Eight a year are wanted of the piece that joins a robot's 40 mm wheel to its gearmotor. Distances run outward from the gearbox face along the shaft. The shaft is 4 mm in diameter and ends at 16 mm; from 7.3 mm on it has a flat, 1.5 mm from its axis. The wheel's nylon web, 3.5 mm thick, starts at 13.4 mm and has an 8.2 mm centre hole and three clearance holes for M2.5 screws on a 12.5 mm circle. Behind the web is a cup 26 mm across, in which gearbox screw heads reach out to 3.9 mm. It passes 0.34 N·m at peak, both ways, with shocks, and the wheel must come off with hand tools.

Reversing torque with shocks would work a grub screw loose on a round shaft, so the bore is a broached D with 0.015 mm of play a side. The flat carries the torque. An M3 set screw bears on it, takes up the play and stops the hub sliding.

The hub is turned from aluminium 6061-T6 in one piece with its centring spigot. The spigot is 8 mm across and 3 mm long, so it centres the wheel but stays below the outer face of the 3.5 mm web.

The flange is 18 mm across and 6.5 mm long, starting 6.9 mm from the gearbox, 3 mm clear of the screw heads. It leaves 1.5 mm of metal outside the M2.5 threads. At peak torque each wheel screw carries 340 / (3 × 6.25) = 18 N.

The set screw enters at mid-length, between two of the wheel screws, so the threads don't meet. A cone at the bore's mouth leads the shaft in.

CAD program (FreeCAD, mm):

```python
"""Hub. z = 0 is the flange's inner face, 6.9 mm from the gearbox face; z runs outward."""

import math
import FreeCAD as App
import Part
from FreeCAD import Vector

LEAD_IN = 0.4
SHAFT_D = 4
SHAFT_FLAT = 1.5
HUB_D = 18
HUB_L = 6.5
SPIGOT_D = 8
SPIGOT_L = 3
HUB_PCD = 12.5
HUB_PLAY = 0.015
HUB_TAP_D = 2.5
SET_SCREW_D = 3
HUB_SCREWS = [Vector(HUB_PCD / 2 * math.cos(math.radians(a)), HUB_PCD / 2 * math.sin(math.radians(a)), 0) for a in (0, 120, 240)]


def d_section(play=0):
    """The shaft's section; the flat faces -x."""
    radius = SHAFT_D / 2 + play
    x = -SHAFT_FLAT - play
    y = math.sqrt(radius**2 - x**2)
    arc = Part.Arc(Vector(x, -y, 0), Vector(radius, 0, 0), Vector(x, y, 0))
    flat = Part.LineSegment(Vector(x, y, 0), Vector(x, -y, 0))
    return Part.Face(Part.Wire([arc.toShape(), flat.toShape()]))


hub = Part.makeCylinder(HUB_D / 2, HUB_L)
hub = hub.fuse(Part.makeCylinder(SPIGOT_D / 2, HUB_L + SPIGOT_L)).removeSplitter()
circles = [e for e in hub.Edges if isinstance(e.Curve, Part.Circle)]
hub = hub.makeChamfer(LEAD_IN, [e for e in circles if e.Curve.Radius > SPIGOT_D / 2 + 1 or e.Curve.Center.z > HUB_L + 1])
hub = hub.cut(d_section(HUB_PLAY).extrude(Vector(0, 0, HUB_L + SPIGOT_L)))
hub = hub.cut(Part.makeCone(SHAFT_D / 2 + LEAD_IN, SHAFT_D / 2 + LEAD_IN - 1, 1))
for p in HUB_SCREWS:
    hub = hub.cut(Part.makeCylinder(HUB_TAP_D / 2, HUB_L, p))  # tapped
hub = hub.cut(Part.makeCylinder(SET_SCREW_D / 2, HUB_D, Vector(0, 0, HUB_L / 2), Vector(-1, 0, 0)))  # tapped

result = hub
Part.show(result)
```
